In the hips of a walking toy robot, one see-saw has to make the left leg go back whenever the right one goes forward, and bring both back to the middle. It pivots on a 6.6 mm plastic post, between a shoulder and a washer 4.2 mm apart. From that pivot, a horizontal 3.5 mm steel peg on each leg comes in from the side at pivot height, ends 13.3 mm out and moves 2.3 mm up and down; pushrods fill the space from 18.4 mm outward; and two compression springs, 4 mm inside, 5.4 mm outside and 12 mm long as fitted, press down from shelves 19 mm above the pivot, 12.5 mm to each side. A child pushing both feet the same way puts 131 N on each peg, up or down; build 100,000 a year.

Everything here slides: post, pegs and spring ends. Acetal does that with a little grease, and a flat 4 mm plate moulds in a simple tool parted through its middle.

Each end has an open slot for its peg, narrowest at 14.5 mm from the pivot, where it is 3.66 mm wide. A peg that moves 2.3 mm tilts the rocker 9°, so the slot flares by 10° or more on both sides of that waist and doesn't bind.

The jaw under the peg is the weak place. It is 2.8 mm high at its root and 1.7 mm from the load: 131 × 1.7 / 5.1 = 44 MPa, against about 65 at yield. The jaw above is thicker. But that stress pulls just at the slot's inner corner, and from a sharp corner acetal can crack well below yield. So the inner corners have a 0.8 mm radius. The stress there peaks at about 1.4 times the 44, or 62 MPa, which is just under yield; with 0.5 mm it would be 1.6 times, or 70. The peg's end clears the radius.

The top lies 7 mm above the pivot, which leaves the springs their 12 mm. A square pip 2 mm high stands inside each spring. The bore is 6.72 mm, and the ends stop at 17.5 mm, short of the pushrods.

CAD program (FreeCAD, mm):

```python
"""Rocker. The pivot's axis is y, and z is the height above it; the middle of the plate lies at y = -10.2."""

import math
import FreeCAD as App
import Part
from FreeCAD import Vector

CORE_DRAFT = 0.6
LEAN = math.tan(math.radians(CORE_DRAFT))
PEG = 3.5
PEG_X = 13.3
ROCKER_T, ROCKER_Y, ROCKER_FORK, ROCKER_TOP, ROCKER_POST = 4, -10.2, 14.5, 7, 6.6
SPRING_X = 12.5
SPRING_PIP = 1.3


def prism(corners, start, end):
    """A polygon of (x, z) drawn along y from start to end."""
    points = [Vector(x, start, z) for x, z in corners]
    face = Part.Face(Part.makePolygon(points + points[:1]))
    return face.extrude(Vector(0, end - start, 0))


def turned(profile):
    """A profile of (radius, place along the axis), turned about the y axis."""
    points = [Vector(r, t, 0) for r, t in profile]
    face = Part.Face(Part.makePolygon(points + points[:1]))
    return face.revolve(Vector(0, 0, 0), Vector(0, 1, 0), 360)


def bore(d, start, end, waist, draft=LEAN, lead=0.3):
    """A through bore with a lead-in at each end, d across at its waist, where the two core pins meet."""
    a, b = (d / 2 + abs(t - waist) * draft for t in (start, end))
    return turned([(0, start), (a + lead, start), (a, start + lead), (d / 2, waist), (b, end - lead), (b + lead, end), (0, end)])


def both(size):
    return (-size, size)


def spring_pip(x, root, way):
    """What keeps the end of a centring spring in its place."""
    return prism([(x + u, root + way * v) for u, v in ((-SPRING_PIP, -0.5), (SPRING_PIP, -0.5), (SPRING_PIP, 1.5), (SPRING_PIP - 0.5, 2), (0.5 - SPRING_PIP, 2), (-SPRING_PIP, 1.5))],
                 ROCKER_Y - SPRING_PIP, ROCKER_Y + SPRING_PIP)


def make_rocker():
    x, gap, floor = ROCKER_FORK, PEG / 2 + 0.08, PEG_X - 0.5
    slot = ((x + 3, gap + 0.65), (x, gap), (floor, gap + 0.3))
    side = ((SPRING_X + 3, ROCKER_TOP), (x + 3, 4.6), *slot, *((u, -v) for u, v in slot[::-1]), (x + 3, -3.3), (floor, -4.9), (3, -6.3))
    start, end = ROCKER_Y - ROCKER_T / 2, ROCKER_Y + ROCKER_T / 2
    part = prism([*side, *((-u, v) for u, v in side[::-1])], start, end)
    corners = [e for e in part.Edges
               if abs(e.CenterOfMass.y - ROCKER_Y) < 0.01
               and abs(e.CenterOfMass.x) < floor + 0.1
               and abs(e.CenterOfMass.z) < gap + 0.4]
    part = part.makeFillet(0.8, corners)  # the slots' inner corners, where a jaw would crack
    part = part.fuse([spring_pip(u, ROCKER_TOP, 1) for u in both(SPRING_X)]).removeSplitter()
    return part.cut(bore(ROCKER_POST + 0.12, start, end, waist=ROCKER_Y, lead=0.15))


result = make_rocker()
Part.show(result)
```
